On each of a toy quadcopter's four small motors sits a pinion that drives the propeller's gear at 1/5.8 of the motor's speed. The motor shaft is 1 mm thick and stands 5 mm out of the motor's face, whose nose takes up the first 0.5; the acetal gear has 64 teeth of module 0.3, 20 degrees, with a profile shift of -0.3, lies 11.25 mm away, and its 2 mm wide teeth float between 2.1 and 4.6 mm from the motor's face. Expect 35,000 rpm, 2.3 mN m at the peak and about 5 mN m when the propeller is blocked, in a production of 480,000 pinions a year.

Centres of 11.25 mm at module 0.3 allow 75 teeth in all, so the pinion has 11. That few would be undercut. A shift of +0.3 nearly cures it and matches the gear's -0.3, so the centres stay as given.

A blocked propeller loads a tooth with 5 / 1.65 = 3 N, or roughly 16 MPa at its root. Moulded nylon stands that, and it wears better against acetal than acetal would on itself.

The pinion is 4 mm long. Set from 0.8 to 4.8 mm off the motor's face, it covers the gear at both ends of its float.

The bore is 0.96 mm, a press fit that needs neither key nor glue. Between it and the tooth roots 0.84 mm of nylon remains. A small chamfer at the motor end leads the shaft in. Teeth and bore lie in one mould half, which keeps them concentric.

The part in build123d (millimetres):

```python
"""Pinion. z = 0 is its free end, 4.8 from the motor's face; z runs toward the motor."""

from math import acos, cos, pi, radians, sin, tan
from build123d import *

MOTOR_SHAFT = 1
MODULE = 0.3
PINION_TEETH = 11
SHIFT = 0.3
PRESSURE_ANGLE = 20
PINION_THINNING = 0.015
DEDENDUM = 1.4
PINION_WIDE = 4
PINION_BORE = MOTOR_SHAFT - 0.04


def mouth(d, size=0.3):
    """The chamfer at the mouth of a hole that runs from z = 0 upward."""
    return Solid.make_cone(d / 2 + size, d / 2 - 0.1, size + 0.1)


def gear_outline(teeth, shift, thinning):
    """Involute teeth, one of them on +x, thinned for backlash."""
    angle, pitch = radians(PRESSURE_ANGLE), MODULE * teeth / 2
    base, tip, root = pitch * cos(angle), pitch + MODULE * (1 + shift), pitch - MODULE * (DEDENDUM - shift)
    involute = lambda a: tan(a) - a
    half = lambda r: (pi / 2 + 2 * shift * tan(angle) - thinning / MODULE) / teeth + involute(angle) - involute(acos(min(1, base / r)))
    at = lambda r, tooth, side: (r * cos(2 * pi * tooth / teeth + side * half(r)), r * sin(2 * pi * tooth / teeth + side * half(r)))
    start, edges = max(base, root), []
    for tooth in range(teeth):
        for side in (-1, 1):
            edges.append(Edge.make_three_point_arc(*[at(r, tooth, side) for r in (start, (start + tip) / 2, tip)]))
            if root < base:
                edges.append(Edge.make_line(at(root, tooth, side), at(base, tooth, side)))
        edges += [Edge.make_line(at(tip, tooth, -1), at(tip, tooth, 1)), Edge.make_line(at(root, tooth, 1), at(root, tooth + 1, -1))]
    return Face(Wire(edges))


with BuildPart() as pinion:
    extrude(gear_outline(PINION_TEETH, SHIFT, PINION_THINNING), PINION_WIDE, dir=(0, 0, 1))
    Hole(PINION_BORE / 2)
    with Locations(Location((0, 0, PINION_WIDE), (180, 0, 0))):
        add(mouth(PINION_BORE, 0.15), mode=Mode.SUBTRACT)

result = pinion.part
```
